A gear in a robot's wrist turns on this fixed pin, which stands out from one side of a cast aluminium frame.

- Datum: the frame's machined face, z outward.
- In the face is a reamed hole, 16 mm across and 32 mm deep, closed at the bottom.
- Two ball bearings of 12 mm bore sit on the pin from z = 13 to 21 and from 23 to 31. Their outer rings are held by the gear. The pin has to hold the inner rings from both ends.
- A cover leaves room up to z = 36.
- The gear pulls sideways with 2 kN at peak, at z = 22, in either direction.
- The pin can be reached only from the outside. It runs in oil.
- 300 a year.

The 2 kN act 22 mm out from a blind hole, so the pin is a short cantilever. I turn it from 42CrMo4.

The shank is 16.04 mm, a press fit 28 mm deep, which leaves 4 mm under it in the hole. At the face the bending stress is 2,000 × 22 / 402 = 109 MPa. The aluminium sees about 40 MPa at the mouth of the hole.

Outside, the pin thickens to 18 mm up to z = 13. This step sets the depth as the pin is pressed in, and its far end is the shoulder for the first bearing. From there it is 12.01 mm, with 106 MPa at the step, close to the value at the face.

A circlip groove at z = 31 holds the second bearing. The pin ends at 33.5 mm, under the cover.

The model, in OpenSCAD:

```openscad
// Idler pin.

$fn = 96;
eps = 0.5;

PRESS = 0.04;
CIRCLIP_12 = [11.5, 1];  // DIN 471 for a 12 shaft: groove, thickness
SIDE_Y = -117;
TRAIN_Y = -132;
SEAT_6001 = 12.01;
IDLER_BEARINGS = [-2, 8];
SHANK_D = 16;  // the idler pin's press fit in the swing frame
SHANK_L = 28;

a = SIDE_Y - TRAIN_Y + IDLER_BEARINGS[0];
b = SIDE_Y - TRAIN_Y + IDLER_BEARINGS[1] + 8;
r = (SHANK_D + PRESS) / 2;
top = b + 2.5;

module pin_profile() {
    polygon([
        [0, -SHANK_L],
        [r - 0.8, -SHANK_L], [r, -SHANK_L + 0.8],
        [r, 0], [9, 0],
        [9, a], [SEAT_6001 / 2, a],
        [SEAT_6001 / 2, top - 0.5], [SEAT_6001 / 2 - 0.5, top],
        [0, top]
    ]);
}

// For a circlip that bears on z and lies above it.
module clip_groove(circlip, z) {
    translate([circlip[0] / 2, z])
        square([(SEAT_6001 - circlip[0]) / 2 + eps, circlip[1] + 0.1]);
}

rotate_extrude()
    difference() {
        pin_profile();
        clip_groove(CIRCLIP_12, b);
    }
```
